The underside of a small tracked robot's hull needs a closure that a technician can take off from below to reach the electronics. All positions are in mm from the centre of the bulkhead's rear face, x across and y aft.
- It lies between two hull walls 98 apart, and between the bulkhead at y 0 and the battery door's plane at y 287.
- It is held to two rails with M3 threads at x ±45, y 28, 96, 171 and 250. A rubber gasket lies between.
- It carries a battery tray with M3 threads at (±32, 124.5) and (±44.3, 269), and a 0.62 kg battery that slides on it.
- If the robot bottoms on a stone, its whole weight of 118 N may bear at mid-width.
- It meets wet sand and splashes. 100 are needed a year.

A flat plate does this job, so there is nothing to fold. I cut it by laser from 2 mm 5052-H32, an alloy that stands up well to damp, and anodise it.

The stone is the hardest load. Across the 90 mm between the screw rows, 118 N in the middle gives 118 × 90 / 4 = 2655 N mm. Spread over a strip 90 mm wide, that is 2655 / 60 = 44 MPa, well below yield.

The plate is 97.6 mm wide and 286.7 mm long. That leaves 0.2 mm to each wall and 0.3 mm to the bulkhead, so it drops out without jamming. Its corners are rounded by 1 mm. All twelve holes are 3.4 mm for M3: eight for the rails and four for the tray. The tray can therefore stay on the floor when the eight rail screws come out. The top is left smooth, as the battery's sliding surface.

CAD program (FreeCAD, mm):

```python
"""Floor. Here the bulkhead's rear face lies at y = 34, so each y is 34 more than in the brief; z points up, and the plate's underside is at z = 32."""

import FreeCAD as App
import Part
from FreeCAD import Vector

PLATE_X = 49
BULKHEAD_Y = 24
BULKHEAD_T = 10
GAP = 0.3
SIDE_GAP = 0.2
FLOOR_Z = 32
FLOOR_Y = BULKHEAD_Y + BULKHEAD_T + GAP
SHEET_T = 2
SILL_Z = FLOOR_Z + SHEET_T
INNER_X = PLATE_X - SIDE_GAP
RAIL = (8, 10)
FLOOR_SCREWS = (62, 130, 205, 284)
RAIL_X = PLATE_X - RAIL[0] / 2
TRAY_SCREWS = [(s * x, y) for x, y in ((32, 158.5), (44.3, 303)) for s in (1, -1)]
BACK_Y = 321
CLEAR = {2: 2.4, 2.5: 2.9, 3: 3.4, 4: 4.5, 5: 5.5, 6: 6.6}
SIDES = (1, -1)


def holes(points, z, d, depth):
    return [Part.makeCylinder(d / 2, depth, Vector(x, y, z)) for x, y in points]


def block(x, y, z):
    return Part.makeBox(x[1] - x[0], y[1] - y[0], z[1] - z[0], Vector(x[0], y[0], z[0]))


def floor_screw_places():
    return [(s * RAIL_X, y) for s in SIDES for y in FLOOR_SCREWS]


floor = block((-INNER_X, INNER_X), (FLOOR_Y, BACK_Y), (FLOOR_Z, SILL_Z))
floor = floor.makeFillet(1, [e for e in floor.Edges if e.BoundBox.ZLength > SHEET_T / 2])
floor = floor.cut(holes(floor_screw_places() + TRAY_SCREWS, FLOOR_Z, CLEAR[3], SHEET_T))

result = floor
Part.show(result)
```
